This is the frame of a small racing quadcopter. It carries four motors, and a separate body hangs inside it on rubber. Datum: the frame's centre, level with the members that hold the body; x to the tail, z up.

- Motors at (±90, ±90): M2 holes 12 or 16 mm apart; a 4 mm shaft clip turns under each base. Each pulls up 3.8 N.
- Body hangs from cross members at x ±72, in 2 mm cord loops at y ±6.2 (front) and ±15.6 (rear). Members stay within 5.4 mm of their axis.
- Body has a 7 x 5.9 mm window, 5.6 to 9.6 mm above the front axis; limit sideways play there to 1 mm each way.
- Endless 2 mm side cords need anchors at (0, ±63).
- Legs attach at y ±72, x -27 and 17, by 2.9 mm tapping screws rising outward, 35 degrees from vertical.
- Stored at 60 °C; 50 a year.

One closed loop joins the motors, so two bars meet at each. PETG stands the heat, and at fifty a year it is printed, flat and solid, so that strands run along the bars and all four pads come out in one plane.

The rod is 8.5 mm. With 3.8 N acting 84 mm from a front loop, it sees 320 / 55 = 6 MPa and gives about 1.7 mm; 6 mm rod would give four times that. Its top is round for the rubber. Below, 45 degree flanks lead to a 4.8 mm wide flat for the bed.

Cranks of 18 mm bring each side in from the motors to 72 mm. The pads are 8.1 mm thick, with slots that take both hole patterns and a 5.8 mm hole that clears the clip.

A key 4.4 mm wide leaves 0.75 mm each side in the body's window. T-shaped cleats hold the side cords. Pilot holes of 2.3 mm take the leg screws.

The model, in build123d:

```python
"""Ring."""

import functools
import math
from build123d import *

BASE = (Align.CENTER, Align.CENTER, Align.MIN)
HANG = (Align.CENTER, Align.CENTER, Align.MAX)
SIDES = (-1, 1)
PITCH = 180
HALF = PITCH / 2
ROD_D = 8.5
ROD_FLAT = 3.6  # from the rod's centre down to the flat that it is printed on
ROD_FLAT_HALF = ROD_D * math.sqrt(0.5) - ROD_FLAT
CRANK = 18  # each bar steps inward by this, at 45 degrees
CRANK_AT = 31
CRANK_R = 6
BAR = HALF - CRANK
PAD_TOP = 4.5
PAD_R = 7
PAD_END_R = 4.4
PAD_BORE = 5.8
PAD_SLOT_W = 2.4
MOTOR_HOLES = (16, 12)  # M2 cross pattern of 18 mm motors
KEY = (3, 4.4, 8.7)
CLEAT_Y = 63  # the middle of its head
CLEAT_STEM, CLEAT_HEAD, CLEAT_H = 4.5, (12, 3), 2.8
SKID_X = -5
SKID_LEAN = 15
SKID_SCREW_X, SKID_SCREW_TILT, SKID_SCREW_SEAT = 22, 35, 7.7  # a screw goes up through each shoe toward the rail's axis
TAPPING_L = 9.5
TAPPING_PILOT = 2.3


def rod_section():
    """Round, with 45 degree flanks down to a flat."""
    k = ROD_D / 2 * math.sqrt(0.5)
    with BuildSketch() as section:
        with BuildLine():
            ThreePointArc((k, -k), (0, ROD_D / 2), (-k, -k))
            Polyline((-k, -k), (-ROD_FLAT_HALF, -ROD_FLAT), (ROD_FLAT_HALF, -ROD_FLAT), (k, -k))
        make_face()
    return section.sketch


def ring_bar():
    with BuildPart() as bar:
        with BuildLine() as path:
            FilletPolyline((HALF, -HALF), (HALF, -CRANK_AT - CRANK), (BAR, -CRANK_AT), (BAR, CRANK_AT), (HALF, CRANK_AT + CRANK), (HALF, HALF), radius=CRANK_R)
        sweep(Plane.XZ.offset(HALF) * Pos(HALF, 0) * rod_section(), path.line)
    return bar.part


def ring_pad():
    with BuildPart() as pad:
        with BuildSketch(Plane.XY.offset(-ROD_FLAT)):
            lean = math.asin((PAD_R - PAD_END_R) / (MOTOR_HOLES[0] / 2))
            side = (PAD_R * math.cos(lean), PAD_R * math.sin(lean))
            end = (PAD_END_R * math.cos(lean), MOTOR_HOLES[0] / 2 + PAD_END_R * math.sin(lean))
            with BuildLine():
                ThreePointArc((side[0], -side[1]), (PAD_R, 0), side)
                ThreePointArc(end, (0, MOTOR_HOLES[0] / 2 + PAD_END_R), (-end[0], end[1]))
                ThreePointArc((-side[0], side[1]), (-PAD_R, 0), (-side[0], -side[1]))
                ThreePointArc((-end[0], -end[1]), (0, -MOTOR_HOLES[0] / 2 - PAD_END_R), (end[0], -end[1]))
                for sx in SIDES:
                    for sy in SIDES:
                        Line((sx * side[0], sy * side[1]), (sx * end[0], sy * end[1]))
            make_face()
        extrude(amount=ROD_FLAT + PAD_TOP)
        chamfer(pad.edges().group_by(Axis.Z)[0], 0.7)
        chamfer(pad.edges().group_by(Axis.Z)[-1], 0.3)
    return pad.part


def ring_cleat(side):
    """A T on the rail's inner side, for the rubber cord."""
    with BuildPart() as cleat:
        with BuildSketch(Plane.XY.offset(-ROD_FLAT)):
            with Locations((0, side * CLEAT_Y)):
                RectangleRounded(*CLEAT_HEAD, 1.2)
            with Locations((0, side * (CLEAT_Y + BAR) / 2)):
                Rectangle(CLEAT_STEM, BAR - CLEAT_Y)
        extrude(amount=CLEAT_H)
        chamfer(cleat.edges().group_by(Axis.Z)[-1], 0.5)
    return cleat.part


def skid_seat(side):
    """A skid's place, from the middle of the ring; its z axis points outward."""
    return Pos(SKID_X, side * BAR) * Rot(0, 0, 90 + 90 * side) * Rot(90 - SKID_LEAN, 0, 0)


def shoe_seats():
    """Where a skid's two screws bear, in its own frame."""
    return [Pos(s * SKID_SCREW_X, 0) * Rot(90 + SKID_LEAN + SKID_SCREW_TILT, 0, 0) * Pos(0, 0, SKID_SCREW_SEAT) for s in SIDES]


def skid_screw_seats():
    return [skid_seat(side) * seat for side in SIDES for seat in shoe_seats()]


@functools.cache
def make_ring():
    with BuildPart() as ring:
        with PolarLocations(0, 4):
            add(ring_bar())
        with PolarLocations(HALF * math.sqrt(2), 4, 45):
            add(ring_pad())
        for side in SIDES:
            add(ring_cleat(side))
        with Locations((-BAR, 0)):
            Box(*KEY, align=BASE)
        chamfer(ring.edges().group_by(Axis.Z)[-1], 0.5)
        with BuildSketch():
            with PolarLocations(HALF * math.sqrt(2), 4, 45):
                Circle(PAD_BORE / 2)
                with GridLocations(0, sum(MOTOR_HOLES) / 2, 1, 2):
                    SlotCenterToCenter((MOTOR_HOLES[0] - MOTOR_HOLES[1]) / 2, PAD_SLOT_W, rotation=90)
        extrude(amount=ROD_D, both=True, mode=Mode.SUBTRACT)
        with Locations(*skid_screw_seats()):  # pilot holes, in the side that a landing compresses
            Cylinder(TAPPING_PILOT / 2, TAPPING_L + 0.6, align=HANG, mode=Mode.SUBTRACT)
    return ring.part


result = make_ring()
```
